- Two of these plates, side by side, anchor the rod end of the cylinder that lifts an excavator's dozer blade.
- Datum: slewing axis, at the deck's top face.
- Cylinder pin: 25 mm, 319 mm forward and 24.7 mm up. The cylinder's eye is 44 mm wide.
- The pin's locking plate takes an M8 screw 35 mm from the pin, rearward and 10 degrees upward. It may sit on either side.
- Deck: its front edge is 246 mm forward.
- Pedestal: upright tube, 273 mm outside diameter.
- Above: a round flange, 400 mm across, underside 117.7 mm up.
- Load: 94 kN along the cylinder, shared by both plates.
- Mud and stones; 1,200 a year.

Each plate takes 47 kN, and the pin stands 73 mm in front of the deck, so the plate has to reach out and still be well rooted. I cut it from 12.7 mm S355 by laser. Bearing pressure at the pin is 47,000/(25 x 12.7) = 148 MPa.

The root runs along the deck, up the pedestal tube and 59 mm along the underside of the flange, which gives weld lines on three sides. The two plates stand 45 mm apart, 0.5 mm clear of the eye on each side.

The nose has a 29 mm radius round the pin, leaving 16.5 mm of plate beside the hole. A hollow of 38 mm radius leads from the nose up to the flange without a sharp inner corner. Both plates get the M8 hole, so one drawing serves left and right.

The part in OpenSCAD (millimetres):

```openscad
// Horn. y points rearward, with the slewing axis at y = -70; z points up, with the deck's top face at z = 240.33.
// The plate's own faces lie at x = 0 and x = 12.7.

$fn = 96;

P5 = 4.76;
P10 = 9.53;
P13 = 12.7;
SLEEVE = [76.2, 101.6, P5, 12];
PIN = 25;
FLAG = 35;
GAP = 45;
SLEW_Y = -70;
SLEEVES = [-290, 150];
SLEEVE_Z = 180;
DECK_Z = SLEEVE_Z + SLEEVE[1] / 2 + P10;
PEDESTAL_D = 273.05;
FLANGE_Z = 358;
HORN_PIN = [-389, 265];

function polar(r, angle, at = [0, 0]) = [at[0] + r * cos(angle), at[1] + r * sin(angle)];

function heading(a, b) = atan2(b[1] - a[1], b[0] - a[0]);

// The angle at which the line led anticlockwise from circle a to b (x, y, r) touches both; r < 0 is a hollow, r = 0 a corner.
function tangent(a, b) = heading(a, b) - acos((a[2] - b[2]) / norm([b[0] - a[0], b[1] - a[1]]));

// Points along circle c (x, y, r) between two angles.
function arc(c, start, end) =
    let (n = ceil(abs(end - start) / 360 * $fn))
    [for (i = [0 : n]) polar(c[2], start + (end - start) * i / n, c)];

back = SLEW_Y - sqrt(pow(PEDESTAL_D / 2, 2) - pow(GAP / 2, 2));
front = SLEEVES[0] - 26;
nose = [HORN_PIN[0], HORN_PIN[1], 29];
heel = [front - 14, DECK_Z, 0];
top = [-264, FLANGE_Z, 0];
hollow = [-304, 352, -38];

module profile() {
    difference() {
        polygon(concat(
            [
                [heel[0], heel[1]],
                [back, DECK_Z],
                [back, FLANGE_Z],
                [top[0], top[1]]
            ],
            arc(hollow, tangent(top, hollow), tangent(hollow, nose)),
            arc(nose, tangent(hollow, nose), tangent(nose, heel))
        ));
        translate(HORN_PIN)
            circle(d = PIN);
        translate(polar(FLAG, 10, HORN_PIN))
            circle(d = 8);
    }
}

module horn() {
    rotate([90, 0, 90])
        linear_extrude(height = P13)
            profile();
}

horn();
```
